The machine's doors and service flap turn on M8 pivot screws that pass through the linings of their openings. These linings, the reveals, are only 3 mm sheet. Design the reinforcement that goes on the hidden side of the reveal at each screw.

Depths are from the fascia's front face. The fascia is 2 mm thick, and the reveal runs back from it to 47 mm. It has a 9 mm clearance hole for each screw. At six places a pivot screw, relieved for 2 mm under its head, is threaded in from the hidden side, on an axis 10 mm deep. At two more the M8 screw of a flap stay passes through, 37 mm deep, with its nut on the hidden side.

Someone may kneel on the open flap. Each of its pivot pins then takes 1160 N sideways, 8 mm inside the reveal, and each stay screw 1000 N. The two pivots of a leaf face each other and must be in line. One pattern for all eight places is wanted, which makes 320 a year.

Thread depth comes first. At 1.25 mm pitch the 3 mm reveal would give an M8 thread 2.4 turns; a 6 mm plate behind it, less the 2 mm under the screw's head, gives 3.2. S235 is enough and welds to both sheets.

The side load also tips the plate, with 1160 x (8 + 3) = 12,800 N mm at its inner face. So the plate sits in the corner between reveal and fascia and is welded to both. It is 32 mm wide and 43 mm long, from the fascia's inner face to 45 mm deep. That leaves 2 mm of reveal behind it as a ledge for the weld.

Two holes make it fit all eight places. The M8 thread lies 10 mm deep, for the pivots. A 9 mm plain hole, 27 mm further back, passes the stay's screw at two places and takes a plug weld at the others.

Blanks are laser-cut. The threads are drilled and tapped in line after welding, because weld shrinkage would otherwise move the two pivots of a leaf out of line. Powder coat follows with the fascia, with the threads plugged to keep them clear.

The part in build123d (millimetres):

```python
"""Pivot plate. The origin is on the thread's axis, 10 mm behind the fascia's front face, where the plate lies on the reveal; x runs back into the cabinet, z away from the reveal."""

import math
from build123d import *

UP = (0, 0, 1)
DOWN = (0, 0, -1)
RIGHT = (1, 0, 0)
BACK = (0, 1, 0)
CUT = Mode.SUBTRACT
CLEAR = {3: 3.4, 4: 4.5, 5: 5.5, 6: 6.6, 8: 9, 12: 13.5}  # clearance holes
SKIN = 2
FLAPWAY_Z = (180, 565)
REVEAL_D = 47
GAP = 2
PIVOT_IN = 16
PIVOT_D = 10
PIVOT_PLATE_W, PIVOT_PLATE_T, PIVOT_PLATE_D = 32, 6, REVEAL_D - 2
STAY_R = 120
STAY_ANGLE = 13
STAY_SCREW = 8


def span(size, middle=0):
    return middle - size / 2, middle + size / 2


def polar(r, angle):
    return r * math.cos(math.radians(angle)), r * math.sin(math.radians(angle))


def at(point, way=UP):
    """A place whose z axis points along way."""
    return Plane(point, x_dir=UP if way[0] and way[1] else BACK if way[0] else RIGHT, z_dir=way).location


def block(x, y, z, mode=Mode.ADD, r=0, along=Axis.Z):
    """A box between three spans, with the edges along one axis rounded."""
    box = Solid.make_box(*(abs(b - a) for a, b in (x, y, z)), Plane((min(x), min(y), min(z))))
    add(box.fillet(r, box.edges().filter_by(along)) if r else box, mode=mode)


def rods(d, length, points, way=UP, mode=Mode.ADD):
    with Locations(*[at(p, way) for p in points]):
        Cylinder(d / 2, length, align=(Align.CENTER, Align.CENTER, Align.MIN), mode=mode)


def drill(d, depth, points, way=DOWN):
    rods(d, depth, points, way, CUT)


FLAP_PIVOT_Z = FLAPWAY_Z[0] + GAP + PIVOT_IN
STAY_PIN = (FLAP_PIVOT_Z + polar(STAY_R, STAY_ANGLE)[0], -PIVOT_D - polar(STAY_R, STAY_ANGLE)[1])

with BuildPart() as plate:  # welded into the corner of reveal and fascia, it takes a leaf's pull on its stop; the plain hole is for a plug weld or the flap's stay
    block((SKIN - PIVOT_D, PIVOT_PLATE_D - PIVOT_D), span(PIVOT_PLATE_W), (0, PIVOT_PLATE_T), r=3)
    Hole(4)
    drill(CLEAR[STAY_SCREW], PIVOT_PLATE_T, [(-STAY_PIN[1] - PIVOT_D, 0, 0)], UP)

result = plate.part
```
